- Seals the screw cap of a spray tank's filler, and holds down the basket strainer in it.
- Datum: the neck's top face. The neck is 84 mm across there. The strainer's rim lies flush in it, 75 mm across with a 68 mm opening.
- The cap has a flat floor and a recess 85 mm across, 6 mm deep. Below the recess its thread, 84 x 3 mm, narrows it to about 81 mm. It is tightened by hand.
- A valve in the middle of the cap must stay free to let air in.
- The seal should stay in the cap when it is taken off.
- Water-based crop sprays splash against it; the tank isn't under pressure.
- 1,500 a year, plus spares.

Without pressure in the tank, a flat ring is enough. It is 2 mm thick and is pressed to about 1.6, a fifth of its height, which takes up small unevenness in the neck and the strainer's rim.

Solid rubber is too stiff for that. At 60 Shore A it needs about 0.8 MPa, or 1.5 kN on the 1,900 mm² between 68 and 84 mm. With friction of 0.2 at the thread and at the ring, both some 40 mm from the axis, the cap would take 24 N m, and a hand gives 5 to 10. The ring must therefore be of soft closed-cell EPDM sponge, which yields as far under about 0.06 MPa: 115 N, or 2 N m at the cap. Nothing stops the cap there, and a hand's 5 to 10 N m would crush the sponge to half its height or less. The cap is therefore turned only an eighth of a turn, about 0.4 mm, past the first touch.

The outside is 85 mm, the size of the cap's recess. The ring therefore covers the neck's whole face. It is bent to pass the cap's thread, which then holds it by 2 mm of its edge when the cap comes off. The bore is 68 mm, equal to the strainer's opening. The ring so lies on the full width of the rim and presses the strainer down, yet leaves the air valve clear.

EPDM suits water-based sprays and weather. It swells in oil, so oil-based products would need another rubber. A steel-rule die cuts the ring from sheet, a cheap tool for so few pieces.

The part in build123d (millimetres):

```python
"""Cap seal."""

from build123d import *

NECK_D = 84
NECK_BORE = 72
CAP_RECESS_D = NECK_D + 1
FLAT_SEAL_T = 2
UP = (Align.CENTER, Align.CENTER, Align.MIN)
PZ = (0, 0, 1)


def rod(at, way, d, length, mode=Mode.ADD):
    with Locations(Plane(at, z_dir=way)):
        Cylinder(d / 2, length, align=UP, mode=mode)


def hole(at, way, d, depth):
    rod(at, way, d, depth, Mode.SUBTRACT)


with BuildPart() as seal:
    Cylinder(CAP_RECESS_D / 2, FLAT_SEAL_T, align=UP)
    hole((0, 0, 0), PZ, NECK_BORE - 4, FLAT_SEAL_T)

result = seal.part
```
